A robot mower backs onto its base, and two sprung fingers bring 21 V and 6 A. Each presses on a contact on the mower's rear wall, outdoors and often wet; this is that contact. Two per mower make 40,000 a year.

Datum: the lower of its two 2.9 mm fixing screws, on the seat. The second screw is 18 mm higher. The finger lands midway between them and may be 6 mm off to either side. The screw heads are 5.5 mm across.

The current goes in through the wall at a slot centred 27.6 mm above the datum. A rubber plug with a slit for a 6.3 × 0.8 mm blade seals it and ends 10.9 mm behind the seat. Behind that a standard 6.3 mm push-on sleeve needs 8 mm of blade.

One strip can be both the face outside and the terminal inside, so no joint lies in the wet. Brass C260 conducts well and bends without cracking. The piece is stamped from 0.8 mm sheet, the thickness the push-on sleeve needs, and nickel-plated against corrosion.

The face is 16 mm wide, so a finger 6 mm off still lands on it, and 30 mm long, with 2 mm corners. Between the screw heads 12.5 mm stays free for the finger. Two 3.3 mm holes take the screws.

At the top the strip narrows to 6.3 mm and turns through 90° into the wall, with a 1 mm inner radius. The blade reaches 19 mm behind the seat: 10.9 mm to the end of the rubber plug and 8.1 mm for the sleeve. Its section of 5 mm² carries 6 A at 1.2 A/mm².

A square, plain end would meet the plug's slit and the sleeve at its full 6.3 × 0.8 mm, with nothing to lead it in, and only friction would hold the sleeve on. So the tip has 1 mm bevels at the two corners and 0.2 mm on both faces, which leave an end of 4.3 × 0.4 mm to go in first, and a 1.8 mm hole 4.5 mm from the end for the sleeve's dimple. The 3.6 mm² left beside that hole carry 6 A at 1.7 A/mm².

The model, in FreeCAD:

```python
"""Charging contact. The strip lies on z = 0, the seat. x runs up the wall from the strip's lower edge, so that the datum screw is at x = 6; z points out of the wall. The 6.3 mm push-on tab is bent down, into the wall, at the far end."""

import math
import FreeCAD as App
import Part
from FreeCAD import Vector

CLEAR = {2.9: 3.3, 4: 4.5, 4.2: 4.6, 4.8: 5.3}
CONTACT_W, CONTACT_L, CONTACT_T, CONTACT_BEND, CONTACT_HOLES, TAB_W, TAB_L = 16, 34, 0.8, 1, (6, 24), 6.3, 19
TAB_BEVELS, TAB_DETENT = (1, 0.2), (1.8, 4.5)  # of the tab's tip, at its corners and on its faces; hole for the sleeve's dimple: diameter, and distance from the tip

t, r = CONTACT_T, CONTACT_BEND

strip = Part.makeBox(CONTACT_L - 4, CONTACT_W, t, Vector(0, -CONTACT_W / 2, 0))
strip = strip.makeFillet(2, [e for e in strip.Edges if abs(e.CenterOfMass.z - t / 2) < 1e-4])
for u in CONTACT_HOLES:
    strip = strip.cut(Part.makeCylinder(CLEAR[2.9] / 2, t + 2, Vector(u, 0, -1)))

# the tab's side profile, with both arcs of the bend about one centre
y = -TAB_W / 2
cx, cz = CONTACT_L - t - r, -r
k = math.sqrt(0.5)
a = Vector(CONTACT_L - 5, y, 0)
b = Vector(cx, y, 0)
c = Vector(CONTACT_L - t, y, cz)
d = Vector(CONTACT_L - t, y, -TAB_L)
e = Vector(CONTACT_L, y, -TAB_L)
f = Vector(CONTACT_L, y, cz)
g = Vector(cx, y, t)
h = Vector(CONTACT_L - 5, y, t)
profile = Part.Wire([
    Part.LineSegment(a, b).toShape(),
    Part.Arc(b, Vector(cx + r * k, y, cz + r * k), c).toShape(),
    Part.LineSegment(c, d).toShape(),
    Part.LineSegment(d, e).toShape(),
    Part.LineSegment(e, f).toShape(),
    Part.Arc(f, Vector(cx + (r + t) * k, y, cz + (r + t) * k), g).toShape(),
    Part.LineSegment(g, h).toShape(),
    Part.LineSegment(h, a).toShape(),
])
tab = Part.Face(profile).extrude(Vector(0, TAB_W, 0))

# the tab's tip: first its corners, then its faces
corners = [e for e in tab.Edges if abs(e.CenterOfMass.z + TAB_L) < 1e-4 and abs(e.CenterOfMass.y) > 1]
tab = tab.makeChamfer(TAB_BEVELS[0], corners)
faces = [e for e in tab.Edges if abs(e.CenterOfMass.z + TAB_L) < 1e-4 and abs(e.CenterOfMass.y) < 1e-4]
tab = tab.makeChamfer(TAB_BEVELS[1], faces)
tab = tab.cut(Part.makeCylinder(TAB_DETENT[0] / 2, 4 * t, Vector(CONTACT_L - 2 * t, 0, TAB_DETENT[1] - TAB_L), Vector(1, 0, 0)))

result = strip.fuse(tab).removeSplitter()
Part.show(result)
```
